On the back of a robot's base is a 4 mm steel connector plate, and the encoders' back-up battery sits on its outer face. Please design the cover that holds the battery there and keeps knocks and dust off it. Zero is the middle of the battery. The pack is 36.4 wide, 60.4 high and stands 19.2 off the plate; its lead goes through a hole behind it. The plate has two M4 threads on the vertical centre line, 42 above and 70 below zero, and we use M4 × 8 screws on this plate. Connectors leave you 60 to either side, and screw heads leave 88 above and below. It's used indoors, at room temperature. We build 300 a year.

Three hundred covers a year are too few for a mould, so this one is sintered from PA12 powder, which needs no draft.

It is a box of 42 × 66 × 22 mm with 2.5 mm walls. Inside, that leaves 37 × 61 × 19.5 mm, so the battery has 0.3 mm on every side and under the roof and cannot rattle far. A flange of 50 × 126 mm reaches both threads; its middle lies 14 mm below the battery's, because the threads are not symmetrical. It is 4 mm thick, so an M4 × 8 screw uses the plate's whole 4 mm of thread without standing out behind. The holes are 4.5 mm. The outer top edges are rounded by 3 mm, and a shallow panel, 28 × 46 mm and 0.8 mm deep, is sunk in the front, where 1.7 mm of wall remains.

The part in build123d (millimetres):

```python
"""Battery cover."""

from build123d import *

CLEAR = {4: 4.5, 5: 5.5, 6: 6.6, 8: 9, 10: 11, 12: 13.5, 16: 17.5, 20: 22}
PANEL_T = 4
BATTERY_BOX = (42, 66, 22)
BATTERY_SCREWS = (-70, 42)
BATTERY_WALL = 2.5
BATTERY_WINDOW = (28, 46, 0.8)  # sunk panel in its cover

width, length, high = BATTERY_BOX
with BuildPart() as cover:
    with BuildSketch():
        RectangleRounded(width, length, 5)
    extrude(amount=high)
    fillet(cover.faces().sort_by(Axis.Z)[-1].edges(), 3)
    with BuildSketch(Plane.XY.offset(high)):
        RectangleRounded(*BATTERY_WINDOW[:2], 2)
    extrude(amount=-BATTERY_WINDOW[2], mode=Mode.SUBTRACT)
    with BuildSketch():
        with Locations((0, sum(BATTERY_SCREWS) / 2)):
            RectangleRounded(width + 8, BATTERY_SCREWS[1] - BATTERY_SCREWS[0] + 14, 6)
        with Locations(*[(0, y) for y in BATTERY_SCREWS]):
            Circle(CLEAR[4] / 2, mode=Mode.SUBTRACT)
    extrude(amount=PANEL_T)
    with BuildSketch():
        RectangleRounded(width - 2 * BATTERY_WALL, length - 2 * BATTERY_WALL, 2.5)
    extrude(amount=high - BATTERY_WALL, mode=Mode.SUBTRACT)

result = cover.part
```
